A mica washer insulates two neighbouring ribbons in a clamped resistor stack. A steel spacer presses on it with a narrow rim, 15 mm inside and 19.4 mm outside, and the force can reach 17 kN. Put something between the two that spares the mica.

The mica is 32 mm outside, with a 14.4 mm bore. A 14 mm sleeve runs through everything. Your part is at the spacer's potential and the ribbon beyond the mica differs by up to 27.5 V, so the mica must stand at least 1 mm past your part at the rim with all play taken up, and a little at the bore when centred. The spacer will be cut to suit your thickness, but keep it to 2 mm. The joint runs at about 190 °C. 108,000 a year.

The spacer alone would press on the mica with 17,000 N / 119 mm² = 143 MPa. A steel washer 1.5 mm thick spreads the force at about 45°, out to 22.4 mm diameter. On the washer's side of the mica the loaded area becomes 217 mm² and the pressure falls to 78 MPa.

The outside diameter is 28 mm, which leaves 2 mm of mica showing all round when centred and 1.3 mm with all play taken up. The bore is 15 mm: it clears the 14 mm sleeve and, when centred, sits 0.3 mm back from the mica's bore on each side. With the mica's own thickness added, the path to the next ribbon is longer than either step.

It is a flat ring in DC01, so at 108,000 a year it is stamped from strip and then zinc plated.

The model, in FreeCAD:

```python
"""Backing washer."""

import FreeCAD as App
import Part
from FreeCAD import Vector

STACK_HOLE = 15
BACKING_D = 28
BACKING_T = 1.5
outside = BACKING_D
bore = STACK_HOLE
height = BACKING_T

washer = Part.makeCylinder(outside / 2, height)
hole = Part.makeCylinder(bore / 2, height + 2, Vector(0, 0, -1))

result = washer.cut(hole)
Part.show(result)
```
